At each end of a robot's base travel a renewable part has to stop the arm, so that nothing dearer bends. It stands between a steel wall and a sliding steel dog whose struck face is 46 mm away at the end of its free travel, in a pocket 23 mm wide, and is held by a plain hole of 7.98 mm, 15 mm deep, whose axis lies 12 mm above the deck and 8 mm below the top of the pocket. It must bear 14.5 kN from the drive without yielding, take up 830 J in a crash and pass no more than 50 kN to the wall; it sits in oil mist, and 2,000 a year are needed.

A thin tube that folds in rings gives a fairly steady force over a long stroke, which is what 830 J within 46 mm asks for. Soft S235 folds without cracking, and the shape comes off the lathe from bar.

The tube is 16 mm outside, so it ends level with the pocket's top, and its wall is 2.5 mm. Its section of 106 mm² yields at 106 × 235 = 25 kN, well above the drive's 14.5 kN. I estimate a mean folding force of 36 kN, so 27 mm of stroke takes up 970 J. That margin is small and needs a crash test, as does the 50 kN peak.

A 2 mm floor closes the end at the wall, and the open rim faces the dog. The spigot is 8.02 mm across and 8 mm long, a press fit of 0.04 mm that needs no screw. The outer edges are broken by 0.5 mm.

CAD program (CadQuery, mm):

```python
"""J1 crush cup."""

import cadquery as cq

# A crush cup of soft steel, standing on z = 0 with its spigot below. It bears a drive's peak torque, folds up in a crash, and is then renewed.
SNUG = 0.02
J1_CUP = d, wall, length = 16, 2.5, 46  # 36 kN over 27 mm, 970 J; the dog and the steel wall behind the cup bear its peak of 50 kN
CUP_SPIGOT, CUP_FLOOR = (8, 8), 2

size = 0.5  # a chamfer on each square outside corner, but for those at the bore
spigot, depth = CUP_SPIGOT
bore = d - 2 * wall

cup = cq.Workplane("XY").circle(d / 2).extrude(length).edges("%CIRCLE").chamfer(size)
stub = cq.Workplane("XY").circle((spigot + SNUG) / 2).extrude(-depth).edges("<Z").chamfer(size)
inside = cq.Workplane("XY", origin=(0, 0, CUP_FLOOR)).circle(bore / 2).extrude(length - CUP_FLOOR)

result = cup.union(stub).cut(inside)
```
